- Standing ring of the first planetary stage in an AGV wheel's reducer. It also lines up the motor's adapter with the gears. Datum: its seat on the reducer's support.
- Support: recess of 106 mm, 5 mm deep, six M4 threads on a 97 mm circle.
- Around it, beyond the recess: a swing arm's 106 mm bore, which it must not touch.
- Adapter: seat at 16 mm, with a spigot of 89.98 mm reaching 2.5 mm back. Its M4 screws pass through to the support.
- Planets: three, 34 teeth, module 1, 20°, on a 25.5 mm radius, from 1.1 to 12.1 mm.
- Torque on the ring: about 50 N m at peak. Gear oil inside.
- 400 a year.

Planets of 34 teeth on a 25.5 mm radius need 85 teeth outside them. These are 13 mm long, covering the planets' 11 mm with about 1 mm to spare at each end. They are open at both ends, so a broach can pass. Their tips are shortened to 0.8 of the module to clear the planets' roots.

Because the ring aligns the motor, its two fits are ground in one holding: a 105.98 mm spigot for the support and a 90 mm socket for the adapter. Beyond the spigot the outside drops to 105 mm, which keeps 0.5 mm from the arm.

Six 4.5 mm holes let the adapter's long screws clamp the whole stack. 50 N m is about 1 kN at their circle, which the clamped faces hold by friction.

42CrMo4 takes induction hardening on the teeth alone, and the thin wall round the holes stays tough.

CAD program (build123d, mm):

```python
"""Ring gear."""

import math
from build123d import *

EDGE = 0.5
CLEARANCE = {4: 4.5, 5: 5.5, 6: 6.6, 8: 9}
PRESSURE_ANGLE, RING_ADDENDUM = 20, 0.8  # inner teeth are shortened to clear the planets' roots
ARM_BORE = 106
FLANGE_OUT = 45
BACKLASH = 0.05
FAST_MODULE = 1
FAST_RING = 85
FAST_RING_Z = 40
FAST_RING_W = 13
FAST_RING_PCD = 97
FAST_RING_BOLTS = 6
FAST_RING_M = 4
FAST_RING_L, FAST_RING_SOCKET, FAST_RING_BODY, GEAR_FIT = 16, 90, ARM_BORE - 1, 0.02  # the support centres the ring, and the ring the adapter; the arm touches neither


def polar(radius, angle):
    return radius * math.cos(math.radians(angle)), radius * math.sin(math.radians(angle))


def ring_of(pcd, count, start=0):
    return [polar(pcd / 2, start + 360 * k / count) for k in range(count)]


FAST_RING_HOLES = ring_of(FAST_RING_PCD, FAST_RING_BOLTS, 30)


def chamfered(corners):
    """The (radius, z) outline of a half section, from its corners (diameter, z) or (diameter, z, chamfer)."""
    spots, outline = [Vector(c[0] / 2, c[1]) for c in corners], []
    for k, corner in enumerate(corners):
        beside = (spots[k - 1], spots[(k + 1) % len(spots)])
        outline += [spots[k] + (p - spots[k]).normalized() * corner[2] for p in beside] if len(corner) > 2 else [spots[k]]
    return [(p.X, p.Y) for p in outline]


def half_section(corners):
    with BuildSketch(Plane.XZ) as section:
        with BuildLine():
            Polyline(*chamfered(corners), close=True)
        make_face()
    return section.sketch


def gear_sketch(module, teeth, backlash, tip=None, root=None, angle=PRESSURE_ANGLE):
    """Involute spur gear with a tooth on +x."""
    pitch, alpha = module * teeth / 2, math.radians(angle)
    base, tip, root = pitch * math.cos(alpha), tip or pitch + module, root or pitch - 1.25 * module

    def half_tooth(radius):
        roll = math.acos(min(base / radius, 1))
        return math.degrees((math.pi * module / 2 - backlash) / (2 * pitch) + math.tan(alpha) - alpha - math.tan(roll) + roll)

    foot, step = max(base, root), 360 / teeth
    with BuildLine() as tooth:
        for side in (-1, 1):
            ThreePointArc(*[polar(r, side * half_tooth(r)) for r in (foot, (foot + tip) / 2, tip)])
            if foot > root:
                Line(polar(root, side * half_tooth(foot)), polar(foot, side * half_tooth(foot)))
        ThreePointArc(polar(tip, -half_tooth(tip)), (tip, 0), polar(tip, half_tooth(tip)))
        ThreePointArc(polar(root, half_tooth(foot)), polar(root, step / 2), polar(root, step - half_tooth(foot)))
    with BuildSketch() as gear:
        add(Face(Wire([edge.rotate(Axis.Z, k * step) for k in range(teeth) for edge in tooth.edges()])))
    return gear.sketch


def internal_gear_sketch(module, teeth):
    """The opening of a ring gear with a tooth on +x."""
    return gear_sketch(module, teeth, -BACKLASH, tip=module * (teeth / 2 + 1.25), root=module * (teeth / 2 - RING_ADDENDUM)).rotate(Axis.Z, 180 / teeth)


FAST_RING_PILOT = FAST_MODULE * (FAST_RING - 2 * RING_ADDENDUM) - 0.4  # as turned, for the broach
FAST_RING_SPIGOT, FAST_RING_SPIGOT_L = ARM_BORE - GEAR_FIT, FLANGE_OUT - FAST_RING_Z
FAST_RING_BLANK = [(FAST_RING_PILOT, 0), (FAST_RING_SPIGOT, 0, EDGE), (FAST_RING_SPIGOT, FAST_RING_SPIGOT_L), (FAST_RING_BODY, FAST_RING_SPIGOT_L), (FAST_RING_BODY, FAST_RING_L, 0.3),
                   (FAST_RING_SOCKET, FAST_RING_L, 0.3), (FAST_RING_SOCKET, FAST_RING_W), (FAST_RING_PILOT, FAST_RING_W)]

with BuildPart() as ring:
    revolve(half_section(FAST_RING_BLANK), Axis.Z)
    with Locations(*FAST_RING_HOLES):
        Hole(CLEARANCE[FAST_RING_M] / 2)
    extrude(internal_gear_sketch(FAST_MODULE, FAST_RING), FAST_RING_W, mode=Mode.SUBTRACT)

result = ring.part
```
